- Holds two circuit boards and a radio in the stern of a survey boat, and must go in and out through a deck hatch of 98 x 292 mm.
- Datum: the hatch's centre; x along the boat, y across; mm.
- It rests on two level heat sinks, whose inner edges are at y = ±91, with M3 threads at x = ±32, y = ±96. Between them is an open sump.
- Speed controllers stand on the same heat sinks from y = ±104 outward.
- Power board: M3 standoffs at x = ±38.5, y = -79.5 and 15.5.
- Control board: M3 standoffs at x = ±38.5, y = 29.5 and 80.5.
- Radio, 40 g: M3 screws at x = ±29, y = 55.
- Light load, but jolts; damp air.
- 100 a year.

With both boards and the radio on one plate, the set is built on the bench and lowered in as a unit. The plate is 92 x 204 mm, so it passes the hatch with 3 mm on each long side.

Across the boat it spans 182 mm of open sump and lies 11 mm on each heat sink. Its ends at y = ±102 stop 2 mm short of the speed controllers, which can then be taken out on their own.

Laser-cut 5052 sheet, 1.9 mm thick and anodised, is stiff enough for two boards and a 40 g radio without folds. Ten 4.2 mm holes take M3 clinch nuts, pressed in from below. They give the standoffs and the radio steady threads, which the thin sheet could not, and nobody has to hold a nut over the sump. Four 3.4 mm holes take the screws into the heat sinks.

A window of 56 x 96 mm under the power board leaves strips 18 mm wide, which carry its standoffs.

The part in build123d (millimetres):

```python
"""Electronics tray. Goes in through the stern hatch, and bridges the sump from one heat sink to the other."""

from build123d import *

TRAY_L, TRAY_W, TRAY_T, TRAY_WINDOW = 92, 204, 1.9, (56, 96, 8)
TRAY_SCREWS = [(i * 32, j * 96) for i in (-1, 1) for j in (-1, 1)]
RADIO_PITCH = 58
BOARD_EDGE = 4.5
POWER_BOARD, CONTROL_BOARD = (-32, 86, 104, 40), (55, 86, 60, 50)  # y, length, width, height of the spacers


def board_holes(board):
    _, length, width, _ = board
    return [(i * (length / 2 - BOARD_EDGE), j * (width / 2 - BOARD_EDGE)) for i in (-1, 1) for j in (-1, 1)]


SPACERS = [(x, board[0] + y, board[3]) for board in (POWER_BOARD, CONTROL_BOARD) for x, y in board_holes(board)]
RADIO_SCREWS = [(i * RADIO_PITCH / 2, CONTROL_BOARD[0]) for i in (-1, 1)]
CLINCH_NUTS = [p[:2] for p in SPACERS] + RADIO_SCREWS

with BuildPart() as tray:
    with BuildSketch():
        RectangleRounded(TRAY_L, TRAY_W, 6)
        with Locations((0, POWER_BOARD[0])):
            RectangleRounded(*TRAY_WINDOW, mode=Mode.SUBTRACT)
        with Locations(*TRAY_SCREWS):
            Circle(1.7, mode=Mode.SUBTRACT)
        with Locations(*CLINCH_NUTS):
            Circle(2.1, mode=Mode.SUBTRACT)
    extrude(amount=TRAY_T)

result = tray.part
```
